- Keeps the cell of a toy quadcopter from rattling in the post and in flight, by pressing it up against fixed roofs.
- The cell is a soft pouch, 43 x 20 x 8 mm and 12.7 g, with a flat underside. It must not be dented.
- The gap between the cell and the hatch below it is 1.35 mm.
- Two ribs run along the hatch, 6 mm apart; the pad lies between them.
- The pad stays on the hatch each time the cell is taken out for charging.
- Two to a craft, near the cell's ends: 200,000 a year.

The gap is small and the pouch is soft, so a flat piece of foam is a better spring than any moulded finger. At 2 mm thick the pad is squeezed by 0.65 mm, about a third, and keeps pressing if the gap varies a little.

It is 10 mm long and 5 wide. That spreads the push over 50 mm² of pouch and leaves 0.5 mm to the rib on each side. The corners have a 1 mm radius.

Self-adhesive strip holds it to the hatch, and a steel-rule die cuts it in one stroke.

The part in CadQuery (millimetres):

```python
"""Cell pad."""

import cadquery as cq

PAD = (10, 5, 2)
PAD_CORNER = 1

length, width, thickness = PAD
result = (
    cq.Workplane("XY")
    .rect(length, width)
    .extrude(thickness)
    .edges("|Z")
    .fillet(PAD_CORNER)
)
```
